This part joins a pressure port to a display case and houses a round circuit board. The datum is the port's hexagon face.

Port end: an O-ring 22 × 1.5 lies on a 22 mm seat over the first 2.2 mm, then comes a male thread M24×1 up to 8 mm. An insulating sleeve, 22.9 mm outside, reaches to 48.7 mm.

Case end: the neck's face stands at 52.5 mm. Its bore narrows from 22.3 mm at the face to 22.1 mm at 10.5 mm depth, with a seat 24.4 wide and 2.2 deep for a second such O-ring. A nut with a 26.2 mm hole and a 27.9 mm thread core slides on from the port end and must pull your part against that face with a 2 mm lip, 1.5 mm off it.

The case turns on your part at least 140° each way, but never a full turn. For that its neck has a rib, 15° wide, 19.8 mm inside, starting 4.8 mm deep. Wires pass through. Bending reaches 22 Nm at the datum. It is visible and gets wet. 20,000 a year.

The nut's hole sets the outside at 26 mm, and its thread core lets a 27.6 mm flange through, 1.5 mm thick.

I turn the part from thick 304 tube with a 20 mm bore, which resists water and takes a polish. That bore stays as the wires' throat. From the port end it is opened to 23.1 mm for the sleeve, up to 49 mm, so the flange sits on a solid end.

The O-ring seat is 24.4 mm wide: a gap of 1.2 for a 1.5 cord, 20% squeeze. It leaves a wall of 0.8 mm, so the blank needs soft jaws. The weak section behind the thread is the relief, 24.2 mm inside; 21 Nm on 430 mm³ gives 49 MPa.

A 22 mm pilot, 4.5 long, centres the case. Beyond it the wall is milled away except for a lug 30° wide and 6 mm long. It meets the rib after 157.5° each way.

CAD program (build123d, mm):

```python
"""Tube."""

from build123d import *

HEX_X = 85
SPIGOT_D = 24
RING_D = 22
RING_SEAT_D = 24.4
RING_SEAT_L = 2.2
TUBE_D, TUBE_BORE, TUBE_THROAT = 26, 23.1, 20
FLANGE_D, FLANGE_T, PILOT_L = 27.6, 1.5, 4.5  # the flange passes the 27.9 core of the nut's thread
LUG_L = 6
LUG_ANGLE = 30
TUBE_LUG = 90
TUBE_THREAD_Z, TUBE_RELIEF_D, TUBE_RELIEF_L = 8.5, 24.2, 2
TUBE_NECK_X = 32.5
TUBE_FLANGE_Z = HEX_X - TUBE_NECK_X
TUBE_L = TUBE_FLANGE_Z + PILOT_L
TUBE_BORE_Z = 49


def turned(*points):
    """A solid of revolution about z, from (diameter, z) points."""
    with BuildPart() as body:
        with BuildSketch(Plane.XZ):
            Polygon(*[(d / 2, z) for d, z in points], align=None)
        revolve(axis=Axis.Z)
    return body.part


def sector(outside, bore, spread, middle):
    """Part of a ring, so many degrees wide about the angle of its middle."""
    with BuildSketch() as outline:
        Circle(outside / 2)
        Circle(bore / 2, mode=Mode.SUBTRACT)
        flanks = [Vector(outside, 0).rotate(Axis.Z, middle + side * spread / 2) for side in (-1, 1)]
        Polygon((0, 0), *flanks, align=None, mode=Mode.INTERSECT)
    return outline.sketch


relief_end, flange_back = TUBE_THREAD_Z + TUBE_RELIEF_L, TUBE_FLANGE_Z - FLANGE_T
with BuildPart() as tube:
    add(turned((0, 0), (TUBE_D, 0), (TUBE_D, flange_back), (FLANGE_D, flange_back), (FLANGE_D, TUBE_FLANGE_Z),
               (RING_D, TUBE_FLANGE_Z), (RING_D, TUBE_L), (0, TUBE_L)))
    # O-ring seat, thread, relief and the room for the board
    add(turned((0, 0), (RING_SEAT_D + 0.4, 0), (RING_SEAT_D, 0.4), (RING_SEAT_D, RING_SEAT_L), (SPIGOT_D, RING_SEAT_L + 0.2),
               (SPIGOT_D, TUBE_THREAD_Z), (TUBE_RELIEF_D, TUBE_THREAD_Z), (TUBE_RELIEF_D, relief_end),
               (TUBE_BORE, relief_end), (TUBE_BORE, TUBE_BORE_Z), (0, TUBE_BORE_Z)), mode=Mode.SUBTRACT)
    Hole(TUBE_THROAT / 2)
    with BuildSketch(Plane.XY.offset(TUBE_L)):
        add(sector(RING_D, TUBE_THROAT, LUG_ANGLE, TUBE_LUG))
    extrude(amount=LUG_L)

result = tube.part
```
